One road wheel of a small toy, the left one, must be driven going forward, yet be able to lag behind its axle in reverse. Seen from outside, it turns anticlockwise going forward. Measure from the wheel's inner face, outward. It runs on a 2.3 mm steel pin, between a hub that ends at -0.2 mm and a clip at 6.1 mm. A sprung dog faces it, with its base at -1.64 mm when gripped; the dog carries six saw teeth, 1.2 mm high above a root that stands 0.2 mm off its base, between radii of 4 and 5.5 mm, and is pressed on with 1.5 to 2.3 N. A soft tyre, 28 mm outside and 7 mm wide, stretches on from a bore of 22.1 mm with a groove in its middle. The wheel carries up to 24 N, and up to 70 mN m if the motor stalls. It runs on household floors. The yearly number is 100,000.

Drive and slip both happen at the inner face, so the wheel's web carries the ratchet itself: six saw teeth that match the dog's. Their upright faces take the drive. Stalled, 70 mN m at 4.75 mm mean radius is 15 N, shared by six teeth. Turned the other way, the ramps lift the dog 1.2 mm against its spring and the wheel lags.

The wheel is a one-piece ABS moulding. The bore is 2.45 mm, a running fit on the pin, and 6 mm long, of which 5.4 mm bears between the lead-ins; 24 N then presses with only 1.9 MPa. It turns on the pin only while it lags, so no separate bush is needed.

The rim is 22.4 mm across, so the tyre sits stretched by 0.3 mm. A bead 0.4 mm high in the middle fills the tyre's groove and keeps it from walking off. A 1.6 mm web at the inner side leaves the outer side open, for even walls and little material.

The model, in FreeCAD:

```python
"""Ratchet wheel."""

import FreeCAD as App
import Part
from FreeCAD import Vector

TYRE_W = 7
RIM_D = 22.4
RUNS = 0.15
WHEEL_PIN = 2.3
RATCHET_H = 1.2
RATCHET_R = 5.6
RATCHET_PITCH = 60
RATCHET_ROOT = 0.2

ORIGIN = Vector(0, 0, 0)
X_AXIS = Vector(1, 0, 0)
Z_AXIS = Vector(0, 0, 1)


def oblong(x0, x1, y0, y1):
    return [(x0, y0), (x1, y0), (x1, y1), (x0, y1)]


def skin(rings):
    wires = [Part.makePolygon(ring + ring[:1]) for ring in rings]
    return Part.makeLoft(wires, True, False, False, 8)  # solid, ruled, closed, maximum degree


def turned(profile):
    """A body of revolution about the z axis, from (radius, height) corners."""
    points = [Vector(r, 0, h) for r, h in profile]
    return Part.Face(Part.makePolygon(points + points[:1])).revolve(ORIGIN, Z_AXIS, 360)


def bore(d, start, end):
    """A shaft's bore with a lead-in at both ends."""
    return turned([(0, start), (d / 2 + 0.3, start), (d / 2, start + 0.3), (d / 2, end - 0.3), (d / 2 + 0.3, end), (0, end)])


def ratchet_teeth():
    """A crown of saw teeth on z = 0; their upright faces look the way of the turn about +z."""
    ramp = []
    for k in range(5):
        top = RATCHET_ROOT + RATCHET_H * (1 - k / 4)
        turn = App.Rotation(Z_AXIS, -RATCHET_PITCH * k / 4)
        ramp.append([turn.multVec(Vector(r, 0, z)) for r, z in oblong(RATCHET_R - 1.6, RATCHET_R - 0.1, -0.2, top)])
    tooth = skin(ramp)
    return [tooth.rotated(ORIGIN, Z_AXIS, angle) for angle in range(0, 360, RATCHET_PITCH)]


def wheel_blank():
    """From its inner face outward: web, rim with a bead for the tyre, and hub."""
    r, mid = RIM_D / 2, TYRE_W / 2
    return turned([(0, 0), (r - 0.05, 0), (r, mid - 1), (r + 0.4, mid - 0.5), (r + 0.4, mid + 0.5), (r, mid + 1), (r - 0.05, TYRE_W), (r - 1.4, TYRE_W), (r - 1.5, 1.6), (2.9, 1.6), (2.8, TYRE_W - 1), (0, TYRE_W - 1)])


wheel = wheel_blank()
wheel = wheel.multiFuse([tooth.rotated(ORIGIN, X_AXIS, 180) for tooth in ratchet_teeth()]).removeSplitter()
wheel = wheel.cut(bore(WHEEL_PIN + RUNS, 0, TYRE_W - 1))

result = wheel
Part.show(result)
```
